A square aluminium tube guides the vertical ram of a measuring machine. It stands corner forward in front of a carriage, and two webs, 326 mm apart in height, join it to the carriage's flat face. Design the web; 40 a year, both alike.

Datum: the tube's axis, with y toward the carriage.
- Tube: 170 mm square, corner radius 24, turned by 45°, 11 kg.
- Carriage face at y 124, with M8 threads at x ±119 and a 10 mm dowel at x 85, which enters your part by 18 mm.
- The ram's lower stop, a buffer on an M8 stud, stands upright at x 60, y 96. A limit switch, M12 × 1, stands at x 95, y 96.

The buffer takes up to 5 J. It is rated 29 J over 12 mm, so it yields by about 5 mm and its force peaks at about 2 kN. The tube must stand parallel to the carriage face within what air pads can follow, and return to its place after removal.

Welding pulls the tube out of line, so the accurate face is made last. The web is laser-cut from 20 mm 6061-T6, welded on, and its seat at y 124 is then milled together with the other web's. Drilling and reaming follow in a jig.

A 45° notch fits the tube's two rear faces and gives over 100 mm of weld on each. Behind the tube's rounded corner 14 mm of metal remain, which tie the two halves together.

At each end an ear, 20 mm deep, takes an M8 screw from the front. The ear stands outside the cheek, so the 13 mm screw head clears the cheek by 2.5 mm. One blind dowel hole in each web, 20 mm deep, is enough: two dowels 326 mm apart fix place and angle.

The buffer and switch screw straight into the 20 mm plate. Both webs have these threads, though only the upper one uses them, so there is one part to stock.

The model, in CadQuery:

```python
"""Housing web. Two of these, welded on, bolt and dowel the housing to the saddle; the upper one carries the ram's lower stop. Their seats are milled in line."""

import math
import cadquery as cq

SIDES = (-1, 1)
CLEAR = {3: 3.4, 4: 4.5, 5: 5.5, 6: 6.6, 8: 9, 10: 11, 12: 13.5}  # ISO 273, medium
BEAM_Y = 106
RAM_AT = (-12, -180)
SADDLE_FRONT = -162
HOUSING = 170
HOUSING_WALL = 12
WEB_T = 20
WEB_SCREW_X = 119
WEB_DOWEL_X = 85
SADDLE_FACE = BEAM_Y + SADDLE_FRONT - RAM_AT[1]
Z_BUFFER = (60, 96)
Z_SENSOR = (95, 96)


def blind(spot, d, depth):
    """A drilled hole that ends in the drill's point."""
    tip = depth + d / 2 / math.tan(math.radians(59))
    return (
        cq.Workplane("XY", origin=spot)
        .polyline([(0, 0), (d / 2, 0), (d / 2, -depth), (0, -tip)])
        .close()
        .revolve(360, (0, 0), (0, 1))
    )


DOWEL_LENGTH = 36
stock = 0

ear, cheek = WEB_SCREW_X + 9, WEB_SCREW_X - 9
side = [(ear, SADDLE_FACE + stock), (ear, SADDLE_FACE - 20), (cheek, SADDLE_FACE - 20), (cheek, 45), (cheek - 30, 15)]

# x faces to the right rear, y to the left rear
diamond = (
    cq.Workplane("XY")
    .rect(HOUSING, HOUSING)
    .extrude(WEB_T)
    .edges("|Z")
    .fillet(2 * HOUSING_WALL)
    .rotate((0, 0, 0), (0, 0, 1), 45)
)
screws = (
    cq.Workplane("XZ", origin=(0, SADDLE_FACE, WEB_T / 2))
    .pushPoints([(s * WEB_SCREW_X, 0) for s in SIDES])
    .circle(CLEAR[8] / 2)
    .extrude(20)
)

web = (
    cq.Workplane("XY")
    .polyline([(-x, y) for x, y in side] + side[::-1])
    .close()
    .extrude(WEB_T)
    .cut(blind((WEB_DOWEL_X, SADDLE_FACE, WEB_T / 2), 10, DOWEL_LENGTH / 2 + 2))
    .cut(diamond)
    .cut(screws)
    .cut(cq.Workplane("XY").moveTo(*Z_BUFFER).circle(8 / 2).extrude(WEB_T))
    .cut(cq.Workplane("XY").moveTo(*Z_SENSOR).circle(12 / 2).extrude(WEB_T))
)

result = web
```
